An iris setting must stay where it is put, yet turn with 0.02 to 0.10 N m, and this part supplies the drag. It sits in a 38 mm bore between a turning brass ring, whose flat rim reaches from 31.8 to 37.9 mm diameter, and a fixed ring of 35.5 mm bore, 1.1 mm apart; a 34 mm tube reaches into its middle. On its other side the turning ring runs on a fixed brass step of 36 mm bore, onto which the washer presses it. Everything runs dry from -10 to +40 °C, and the drag should hardly change with tolerances or wear; 1,000 a year.

Drag from dry friction needs a small, steady force. The turning ring slides on two faces, against the washer and on its step. With both at 18 mm radius and friction of 0.35, 4.4 N gives 2 × 4.4 × 0.35 × 0.018 = 0.055 N m, in the middle of the range. The force is an estimate to be tested.

The washer is a flat ring rolled to a single bow, which touches each neighbour at two places. It is 2.5 mm high when free and 1.1 mm when fitted. With 1.4 mm of squeeze, 0.1 mm of wear or tolerance changes the force by only about 7%.

It is cut by laser from hard spring steel strip 0.5 mm thick, as 1,000 a year do not pay for a die, then rolled, tumbled and blackened. The outside of 37.7 mm leaves 0.3 mm of play in the bore, and the inside of 34.9 mm keeps off the tube.

The part in OpenSCAD (millimetres):

```openscad
// Wave washer. A flat ring rolled to a bow, which gives it two waves; at its fitted height.

$fn = 96;

WAVE_OD = 37.7;
WAVE_ID = 34.9;
WAVE_T = 0.5;
WAVE_H = 1.1;  // fitted and free: 4.4 N, a dry drag of 0.055 N m
WAVE_FREE = 2.5;

eps = 0.01;
bow_steps = 64;  // facets along the bow

// Inner radius of the wave washer at an overall height.
function bow_radius(height) =
    let (rise = height - WAVE_T)
    (pow(WAVE_OD, 2) / 4 + pow(rise, 2)) / (2 * rise);

radius = bow_radius(WAVE_H);
bow_angle = asin((WAVE_OD / 2 + 1) / radius);  // half the arc, just past the rim

// Point of the bow's section at radius r, at an angle from its lowest point.
function bow_point(r, angle) =
    [r * sin(angle), radius + WAVE_T - r * cos(angle)];

module bow() {
    half = bow_steps / 2;
    rotate([90, 0, 0])
        linear_extrude(height = 2 * WAVE_OD, center = true)
            polygon(concat(
                [for (i = [-half : half]) bow_point(radius + WAVE_T, bow_angle * i / half)],
                [for (i = [-half : half]) bow_point(radius, -bow_angle * i / half)]
            ));
}

module washer() {
    intersection() {
        translate([0, 0, -eps])
            linear_extrude(height = WAVE_FREE + eps)
                difference() {
                    circle(d = WAVE_OD);
                    circle(d = WAVE_ID);
                }
        bow();
    }
}

washer();
```
